A drone's rear arm folds through 90° by hand. Your part makes it snap: from mid-swing, the arm must be driven to whichever end stop is nearer. It slides along the hinge pin without turning, pushed by a spring.

Distances run along the pin from the arm's middle. The arm's end face is at 7.0 mm. It carries two opposite lobes 1.92 mm high, with 4° of flat on top. Their flanks are helices that fall 2 mm in 50° and meet the face 50° either side of the crest's middle. With the arm open, these crests stand 45° past the line of the key ways; folded, 45° before it. The pin is 2.95 mm thick. The housing's bore is 6.3 mm, with two opposite key ways 1.6 mm wide that reach 4.4 mm from the axis and end at 12.9 mm. Bore and ways taper by 0.5° a side from the mouth, so that the ways are 1.46 mm wide at their end. The spring, 5.8 mm outside, bears at 10.2 mm with 21 N at the stops and 44 N at mid-swing.

The arm and the housing are moulded in PA6-GF30. Dry running, outdoors. 60,000 a year.

The arm's lobes need a partner with the same slope, so that helix lies on helix and the load is spread over a face. I give the cam two lobes, also 1.92 mm high, with their crests in line with the key ways. At either stop the flanks still touch. The torque there is 21 N × 2 mm / 0.873 rad = 48 N mm, before friction.

Acetal slides dry against the arm and in the key ways. The cam is moulded, pulled along its bore.

Its plate lies from 9.2 to 10.2 mm, so the spring has its stated force at the stops. Crest over crest, the cam moves back 1.64 mm. Flat then lies on flat: within 4° either side of mid-swing nothing drives the arm, and it can stand there until a hand moves it on. That falls short of the brief. A sharp crest on the cam alone would only halve this band, so the arm must change too: on both parts the flanks must run on up to a ridge 2 mm high, with no flat. The cam then moves back 1.8 mm, against 46 N, and its keys end at 12.7 mm, still inside the ways. The ridges pass each other edge on edge, as the flats' edges do now; how far they wear round, and so bring back a little of the band, has to be tried. The cam drawn here still has its flats, and misses this need. Two keys, 1.4 mm wide, reach 4.2 mm from the axis and stop it turning. They run on 0.7 mm past the back and centre the spring between them. At full lift they end at 12.5 mm, still short of the ways' end, with 0.03 mm of play a side. The 3.2 mm bore runs free on the pin.

The model, in build123d:

```python
"""Hinge cam."""

from functools import cache
from math import radians, tan
from build123d import *

RIB_DRAFT = 0.6
FOLD = 90
PIN_D = 3
PIN_END = 21.4
SEAT_Y = (5.7, 14, 18.2, 19.4)
CAM_D, JOURNAL_Y, CAM_BACK_Y, CAM_KEY = 6.05, 7, 10.2, (1.4, 4.2, 10.9)  # key: width, reach, end
LOBE_HEIGHT, LOBE_ANGLE, LOBE_CREST = 2, 50, 2  # each flank is a helix over this angle, less the crest's; the crests pass at mid-swing
CAM_FLOOR_Y = JOURNAL_Y + LOBE_HEIGHT * (2 - FOLD / 2 / LOBE_ANGLE)


def brick(x0, x1, y0, y1, z0, z1):
    (x0, x1), (y0, y1), (z0, z1) = sorted((x0, x1)), sorted((y0, y1)), sorted((z0, z1))
    return Solid.make_box(x1 - x0, y1 - y0, z1 - z0, Plane((x0, y0, z0)))


def flat(points, plane=Plane.XY):
    return Face(Wire.make_polygon([plane.from_local_coords(tuple(p)) for p in points]))


def peg(x, y, d, z0, z1, draft=RIB_DRAFT):
    """A round boss or core pin, d across at z0, that narrows toward z1 (widens, with a negative draft)."""
    plane, long = Plane((x, y, z0), z_dir=(0, 0, z1 - z0)), abs(z1 - z0)
    return Solid.make_cone(d / 2, d / 2 - long * tan(radians(draft)), long, plane) if draft else Solid.make_cylinder(d / 2, long, plane)


def joined(*solids):
    return solids[0].fuse(*solids[1:]).clean()


FLIP = Rot(180, 0, 0)


def lobes(angle):
    """Two lobes of a face cam on z = 0, their crests at this angle and opposite; each flank is a helix."""
    def section(a):
        high = LOBE_HEIGHT * (1 - max(abs(a), LOBE_CREST) / LOBE_ANGLE)
        return flat([(PIN_D / 3, -0.4), (CAM_D, -0.4), (CAM_D, high), (PIN_D / 3, high)], Plane.XZ).outer_wire().rotate(Axis.Z, a)
    flank = [LOBE_CREST + (LOBE_ANGLE + 3 - LOBE_CREST) * k / 4 for k in range(5)]
    lobe = joined(*(Solid.make_loft([section(a) for a in span]) for span in ([-a for a in reversed(flank)], (-LOBE_CREST, LOBE_CREST), flank)))
    return [lobe.rotate(Axis.Z, angle + a) for a in (0, 180)]


@cache
def make_hinge_cam():
    """Two lobes, whose flanks press the arm from mid-swing onto the open or the folded stop."""
    wide, reach, end = CAM_KEY
    with BuildPart() as cam:
        add([peg(0, 0, 2 * CAM_D, CAM_FLOOR_Y, CAM_BACK_Y, 0), *(Pos(Z=CAM_FLOOR_Y) * FLIP * lobe for lobe in lobes(0))])
        Cylinder(CAM_D / 2, 2 * SEAT_Y[1], mode=Mode.INTERSECT)
        add(brick(-reach, reach, -wide / 2, wide / 2, CAM_FLOOR_Y, end))
        add([peg(0, 0, PIN_D + 0.2, 0, PIN_END, 0), peg(0, 0, CAM_D, CAM_BACK_Y, PIN_END, 0)], mode=Mode.SUBTRACT)
    return cam.part


result = make_hinge_cam()
```
